Two hinged half rings clamp a pair of robot-arm flanges together, and this half takes the pull of the latch, 2800 N. Seen from the ring's axis and the plane between the flanges, each flange is 83 mm across and 2.5 mm thick at its rim, with 15° flanks down to a 76 mm neck that is free for 9.3 mm on each side; the latch pulls toward the other half along a line 48.9 mm from the axis, through a 4 mm stem with disc springs 12 mm across and 14.4 mm long when free, and its loop passes with 12.6 mm between its sides. Opposite the latch, a link 6 mm thick joins the halves by 3 mm pins that lie 44.8 mm from the axis and 5 mm to each side of the parting line. The users open it often by hand, and 320 are needed a year.

The pull lies outside the ring, so it bends the band as well as stretching it. Beside the lug the section has about 80 mm² and a modulus of 75 mm³; 2800 N with 7.5 mm of offset gives about 315 MPa. That rules out 6061-T6, which yields near 275, and 7075-T6 holds it.

A ring is turned with its V-groove, milled round its outside and slit, so this half and its partner share one groove. The band is 18 mm wide and clears the necks' shoulders. A dry PTFE film in the groove lets the flanks slide home.

The lug is 12 mm wide, to pass inside the loop, and 5.5 mm thick, with a reamed hole for the stem. A 12.5 mm seat behind it makes room for the springs. It leaves 0.8 mm over the groove's floor, so the pull runs through the solid shoulders on both sides. At the hinge, a 6.4 mm slot takes the link.

The part in FreeCAD (millimetres):

```python
"""Small hook half."""

from math import hypot, radians, sqrt, tan

import FreeCAD as App
import Part
from FreeCAD import Vector

FLANGE_TIP = 2.5
FLANGE_RISE = 3.5
FLANK = 15
RUN = 0.03
CLAMP_W = 18
NOSE_W = 12
CORNER = 1.6
PULL_X = 4.4
PIN_D = 3
HOOK_BACK, HOOK_END, LUG_X = -2, 3.5, 9  # the keeper's tip stands 2.9 short of the tongue
HINGE_X, HINGE_Y, KNUCKLE_R, HINGE_SLIT, HINGE_NOTCH_R = 0.3, 5, 3.3, 3, 2.2
LINK_SLOT = 6.4
LINK_SLOT_R = 12.5
LINK_SLOT_X = 7
PACKS = 4
NESTED = 5
SPRING_T = 0.6
SPRING_CONE = 0.4
SPRING_SEAT = 12.5
THRUST_T = 0.8
SPRING_FREE = THRUST_T + PACKS * (NESTED * SPRING_T + SPRING_CONE)
KEEPER_D = 4

r = 43  # drum and elbow
tip_r = r - 1.5
neck_r = tip_r - FLANGE_RISE
clamp_r = r + 1.5


def chamfered(outline):
    """An outline of (r, z) and (r, z, chamfer) corners, as plain points."""
    points = []
    for k, (r, z, *size) in enumerate(outline):
        if not size:
            points.append((r, z))
            continue
        for other in (outline[k - 1], outline[(k + 1) % len(outline)]):
            share = size[0] / hypot(other[0] - r, other[1] - z)
            points.append((r + (other[0] - r) * share, z + (other[1] - z) * share))
    return points


def clamp_outline():
    """The turned ring that both halves are cut from."""
    half, bore, root, outside = CLAMP_W / 2, neck_r + 0.3, tip_r + 0.4, clamp_r + LUG_X + 2
    mouth, floor = (FLANGE_TIP + (tip_r - r) * tan(radians(FLANK)) for r in (bore, root))
    return [(bore, -half, 0.3), (outside, -half), (outside, half), (bore, half, 0.3), (bore, mouth), (root, floor), (root, -floor), (bore, -mouth)]


def plate(arc, points, width):
    """An arc closed by straight lines, extruded to both sides of the XY plane."""
    edges = [arc.toShape()] + Part.makePolygon(points).Edges
    solid = Part.Face(Part.Wire(edges)).extrude(Vector(0, 0, width))
    return solid.translated(Vector(0, 0, -width / 2))


def band():
    """The band and the hinge's knuckle, up to the two slits."""
    crest, ramp = clamp_r + HINGE_X + KNUCKLE_R, 2 * HINGE_Y + 2
    slit = -HINGE_SLIT / 2
    start = Vector(-sqrt(clamp_r**2 - ramp**2), -ramp, 0)
    stop = Vector(sqrt(clamp_r**2 - HOOK_END**2), HOOK_END, 0)
    points = [
        stop,
        Vector(0, HOOK_END, 0),
        Vector(0, slit, 0),
        Vector(-crest, slit, 0),
        Vector(-crest, -HINGE_Y - 1.5, 0),
        start,
    ]
    solid = plate(Part.Arc(start, Vector(0, -clamp_r, 0), stop), points, CLAMP_W)
    notch = Part.makeCylinder(HINGE_NOTCH_R, CLAMP_W + 2, Vector(-crest, 0, -CLAMP_W / 2 - 1))
    return solid.cut(notch)


def lug():
    """The latch's lug, with a rounded corner where it meets the band."""
    y = HOOK_BACK - CORNER
    centre = Vector(sqrt((clamp_r + CORNER)**2 - y**2), y, 0)
    start = centre * (clamp_r / (clamp_r + CORNER))
    stop = centre + Vector(0, CORNER, 0)
    middle = (start - centre) + (stop - centre)
    middle.normalize()
    points = [
        stop,
        Vector(clamp_r + LUG_X, HOOK_BACK, 0),
        Vector(clamp_r + LUG_X, HOOK_END, 0),
        Vector(clamp_r - LUG_X, HOOK_END, 0),
        start,
    ]
    return plate(Part.Arc(start, centre + middle * CORNER, stop), points, NOSE_W)


section = [Vector(0, y, z) for y, z in chamfered(clamp_outline())]
ring = Part.Face(Part.makePolygon(section + section[:1])).revolve(Vector(0, 0, 0), Vector(0, 0, 1), 360)
part = band().fuse(lug()).removeSplitter().common(ring)

link_slot = Part.makeCylinder(LINK_SLOT_R, LINK_SLOT, Vector(-clamp_r - LINK_SLOT_X, 0, -LINK_SLOT / 2))
hinge_hole = Part.makeCylinder((PIN_D + RUN) / 2, CLAMP_W, Vector(-clamp_r - HINGE_X, -HINGE_Y, -CLAMP_W / 2))
part = part.cut(link_slot).cut(hinge_hole)

# along the line of pull
pull_x, along = clamp_r + PULL_X, Vector(0, 1, 0)
spring_seat = Part.makeCylinder(SPRING_SEAT / 2, SPRING_FREE, Vector(pull_x, HOOK_BACK - SPRING_FREE, 0), along)
keeper_hole = Part.makeCylinder(KEEPER_D / 2, HOOK_END - HOOK_BACK, Vector(pull_x, HOOK_BACK, 0), along)
part = part.cut(spring_seat).cut(keeper_hole)

result = part.removeSplitter()
Part.show(result)
```
